The last joint of a robot arm ends in this part. Tools bolt onto it, and it houses a small electronic module for them.

1. Joint side: a Ø75.94 spigot, 10 mm long. It has eight radial M3 threads 5.3 mm below the part's rim, and a Ø5 dowel that stands out by 4 mm, 4 mm below the rim.
2. Tool side: ISO 9409-1-50-4-M6, that is a Ø63 face, a Ø31.5 H7 recess, four M6 threads on a Ø50 circle and a Ø6 dowel hole on the same circle.
3. Inside: a module of 30 × 30 × 14 mm with a plug on its side, and slack wires above it.
4. A tool connector with an M12 × 1.5 mounting thread, 8 mm long, screws in from the side.
5. Load: 200 N, and 70 Nm of twist at peak.
6. Dust must stay out of the thread holes' inner ends. 200 a year.

Both ends are round standard fits on one axis, so the part is turned from both sides in 6061, then drilled and tapped on the mill.

The room for the module decides the length. A cavity of Ø72, 19 mm deep, holds the 14 mm module with the wires' slack above it. With the 10 mm socket over it and a 15 mm floor, the flange is 44 mm long.

The M6 threads are blind: 10 mm of thread and a core hole of 13 mm leave 2 mm of floor, and 0.5 mm at the tip of a 118° drill's 1.5 mm point, so no dust gets in. Under the recess the floor is 9 mm thick. For 70 Nm by friction alone, each M6 screw must clamp with 70 / (4 × 0.15 × 0.025) = 4.7 kN.

At the rim, a Ø76 socket takes the joint's spigot. Its 6 mm wall sinks the countersunk M3 heads, and a slot takes the dowel.

The connector's thread crosses the 8 mm wall 19 mm below the rim. Outside, the body narrows from Ø88 to the Ø63 face.

CAD program (build123d, mm):

```python
"""Tool flange."""

from functools import cache
from build123d import *

PITCH = {2.5: 0.45, 3: 0.5, 4: 0.7, 5: 0.8, 6: 1, 8: 1.25, 10: 1.5, 12: 1.5, 16: 1.5, 18: 1, 20: 1.5}  # M12 to M20: gland and sensor threads
CLEAR = {2.5: 2.9, 3: 3.4, 4: 4.5, 5: 5.5, 6: 6.6, 8: 9, 10: 11}
PILOT = 0.02  # the slot's play on each side of the dowel
SUNK = 0.3  # a countersunk head under a round face


class SMALL:
    """The three wrists."""
    name = "Small"
    r, face, rear = 45, 53, 46
    branch_r, branch, blend = 44, 56, 1
    band, band_t, band_grip, band_wall = 9.5, 1, 0.6, 1.6
    cap, cap_r, cap_wall, cap_round, cap_dish = 26, 41, 2, 2, 0.5
    cap_screw, cap_screw_r, cap_seat = (2.5, 16), 40.5, 10
    lip, lip_r, cap_land, pilot_wall = 10, 36.5, 1, 1.5
    wall, throat_r, rib = 3.5, 34, (4, 8)
    spigot_r, socket, ring_screw, ring_screws, ring_at, key, key_at = 38, 10, (3, 10), 8, 5.3, (5, 10), 4
    land_r, pocket_r, web, flange_rear, seal = 36, 32, -54, -47, 4
    out_ring, out_r, out_screw, out_screws, out_screw_r = (-48.5, -36), 19, (5, 12), 6, 13.5  # size 17 strain wave unit
    race, race_r, roller = -37, 31.5, 2.4  # its crossed rollers
    case, case_r, rim, bore_r = (-46, -23), 31.5, (-42, -36), 40
    rim_screw, rim_screws, rim_screw_r, shelf, shelf_r = (3, 12), 8, 36.5, -28, 33
    ratio, spline, pitch_r, recess_r = 100, -14, 21.6, 25
    plate, can_r, can_floor, can_rear, can_screw, can_screw_r = 3, 26.5, 19, 26, (2.5, 12), 29
    stator_r, stack, turns, rotor_r, rotor_bore = 25, (-2, 14), 4, 15.5, 10.5
    bearing, bearing_size, front_bearing, rear_bearing = "6803", (17, 26, 5), -11.5, 18
    tube_bearing, tube_bearing_size, gear_seal, motor_seal = "6700", (10, 15, 4), (14, 20, 3), (17, 23, 3)
    shaft_bore, flat, tube_r, tube_wall = 6, 0.5, 5.5, 1.5
    brake_r, brake_rear, brake_screw, brake_screw_r, lining_r, spacer_r = 23, 37, (3, 16), 19.5, 16, 19.5
    disc_r, track_r, neck_r, neck_screw = (8.3, 14.5), 11.2, 8.5, 54  # encoder discs with 32 pole pairs, poles 1.28 wide
    board_r, plug_r, plug, plug_hole, pole_pitch, bus_pitch = 32, 28.5, (3.6, 7), 1.8, 4.8, 3.4
    wire, spread, cable_r, post = 2.1, 1.8, 30, 6  # 1.5 mm2 in PTFE
    motor_lead, lead_pitch, lead_r, lead_slot, lead_slot_r = 1.5, 2.6, 21.5, (17, 6), 20.5
    heat_block, heat_r = (8, 12), 17.1
    chamfer = 0.3


TOOL_FLANGE, TOOL_CONE, TOOL_FLOOR, TOOL_SOCKET = 44, 33, 15, 19
TOOL_ROOM = 36
TOOL_THREAD = (12, 8)
ISO_R, ISO_BOLT_R, ISO_RECESS_R = 31.5, 25, 15.75  # ISO 9409-1-50-4-M6
X = Vector(1, 0, 0)
Y = Vector(0, 1, 0)
DOWN = (Align.CENTER, Align.CENTER, Align.MAX)
FLIP = Rot(180, 0, 0)
CUT = Mode.SUBTRACT


def frame(origin, z, x):
    return Plane(origin=origin, z_dir=z, x_dir=x).location


def bolt_circle(r, count, z, start=0, flip=False):
    """Seats on a circle; each one's z points out of the hole."""
    return [Rot(0, 0, start + 360 * k / count) * Pos(r, 0, z) * (FLIP if flip else Location()) for k in range(count)]


def radial(r, count, z):
    return [Rot(0, 0, 360 * (k + 0.5) / count) * Pos(r, 0, z) * Rot(0, 90, 0) for k in range(count)]


def half_section(*corners):
    """Half of a round piece, from corners (r, z); a third number is a chamfer or, if negative, a fillet."""
    with BuildSketch(Plane.XZ) as sketch:
        Polygon(*[c[:2] for c in corners], align=None)
        for r, z, size in [c for c in corners if len(c) == 3]:
            corner = sketch.vertices().sort_by_distance((r, z, 0))[0]
            chamfer(corner, size) if size > 0 else fillet(corner, -size)
    return sketch.sketch


def turned(section):
    with BuildPart() as part:
        revolve(section, Axis.Z)
    return part.part


def drill(seats, d, depth, above=0):
    with Locations(*[seat * Pos(0, 0, above) for seat in seats]):
        Cylinder(d / 2, depth + above, align=DOWN, mode=CUT)


def blind_tap(seats, d, depth):
    drill(seats, d, depth)
    drill(seats, round(d - PITCH[d], 1), depth + 3 * PITCH[d])


def countersink(seats, d, depth, above=SUNK + 0.03):
    """For ISO 10642 heads that are level with the seats."""
    hole, rim = CLEAR[d] / 2, 1.12 * d + above
    tool = turned(half_section((0, above + 1), (rim, above + 1), (rim, above), (hole, above + hole - rim), (hole, -depth), (0, -depth)))
    with Locations(*seats):
        add(tool, mode=CUT)


def socket_seats(j, bare=False):
    """The radial screws of a socket whose mouth is at z = 0 and faces +z. A bare socket, like this part's, has no cover over the screws, and shows their heads."""
    return radial(j.branch_r - (0 if bare else j.band_t) - SUNK, j.ring_screws, -j.ring_at)


def slot_depth(j):
    return j.key_at + j.key[0] / 2 + 0.5


def cut_key_slot(j, mouth=Location()):
    with Locations(mouth * Pos(j.spigot_r - 1, 0)):
        Box(j.branch_r - j.spigot_r + 2, j.key[0] + 2 * PILOT, slot_depth(j), align=(Align.MIN, Align.CENTER, Align.MAX), mode=CUT)


def socket_corners(j):
    """A bare socket's section, from its floor over the mouth."""
    return (j.spigot_r, -j.socket), (j.spigot_r, 0, j.chamfer), (j.branch_r, 0, j.chamfer)


def tool_flange_section():
    j = SMALL
    return half_section((0, TOOL_FLOOR - TOOL_FLANGE), (TOOL_ROOM, TOOL_FLOOR - TOOL_FLANGE, -1), (TOOL_ROOM, -j.socket), *socket_corners(j), (j.branch_r, -TOOL_CONE, -3), (ISO_R, 3 - TOOL_FLANGE),
                        (ISO_R, -TOOL_FLANGE, 0.5), (ISO_RECESS_R, -TOOL_FLANGE, 0.5), (ISO_RECESS_R, 6 - TOOL_FLANGE), (0, 6 - TOOL_FLANGE))


TOOL_PORT = frame((SMALL.branch_r, 0, -TOOL_SOCKET), X, Y)


@cache
def make_tool_flange():
    with BuildPart() as part:
        revolve(tool_flange_section(), Axis.Z)
        blind_tap(bolt_circle(ISO_BOLT_R, 4, -TOOL_FLANGE, 45, flip=True), 6, 10)
        drill(bolt_circle(ISO_BOLT_R, 1, -TOOL_FLANGE, flip=True), 6, 7)
        countersink(socket_seats(SMALL, bare=True), SMALL.ring_screw[0], 7)
        cut_key_slot(SMALL)
        drill([TOOL_PORT], TOOL_THREAD[0], TOOL_THREAD[1] + 2)
    return part.part


result = make_tool_flange()
```
